A toy hammer for children from three years needs a head that can knock on wooden parts without doing harm. Its shaft is a 12 mm beech dowel that enters the head from below, at right angles to its length, and is glued in; a child may pull on the joint with 90 N. When not in use the hammer hangs by its head in a level rack, over an open slot 22 mm wide with edges rounded to 1.5 mm. The next tool begins 34 mm to the right of the slot's middle, and the backboard is 40 mm behind the shaft's centre. The hammer is used indoors and often dropped. 20,000 a year.

Hanging decides the length. With the shaft pushed against one side of the slot, its centre is 5 mm off the middle, and the head must still lie on both edges. At 44 mm long it overlaps the far edge by 6 mm, and it stays clear of the next tool.

The head is a plain cylinder of beech, 30 mm across, turned with the grain along its axis so that it strikes on end grain. It weighs about 21 g (28,700 mm³ at 0.72 g/cm³), too little to hurt much. Both rims are rounded to 2 mm.

The socket for the shaft is 12.1 mm wide and 20 mm deep, drilled across the head in a jig. It leaves 10 mm of wood above it and, at the head's axis, 9 mm on each side. Its glued wall of about 730 mm² carries the 90 N pull at 0.12 MPa. The head is tumbled and painted.

The model, in FreeCAD:

```python
"""Hammer head. Its length runs along z, and the socket opens to +x, which is down when the hammer hangs."""

import FreeCAD as App
import Part
from FreeCAD import Vector

CORNER = 2
GLUE = 0.1
SHAFT_SOCKET = 20
HAMMER_D = 30
HAMMER_L = 44
SHAFT_D = 12


head = Part.makeCylinder(HAMMER_D / 2, HAMMER_L, Vector(0, 0, -HAMMER_L / 2))
rims = [e for e in head.Edges if isinstance(e.Curve, Part.Circle)]
head = head.makeFillet(CORNER, rims)

# from the bottom of the socket out past the side of the head
socket = Part.makeCylinder(
    (SHAFT_D + GLUE) / 2,
    HAMMER_D,
    Vector(HAMMER_D / 2 - SHAFT_SOCKET, 0, 0),
    Vector(1, 0, 0),
)

result = head.cut(socket)
Part.show(result)
```
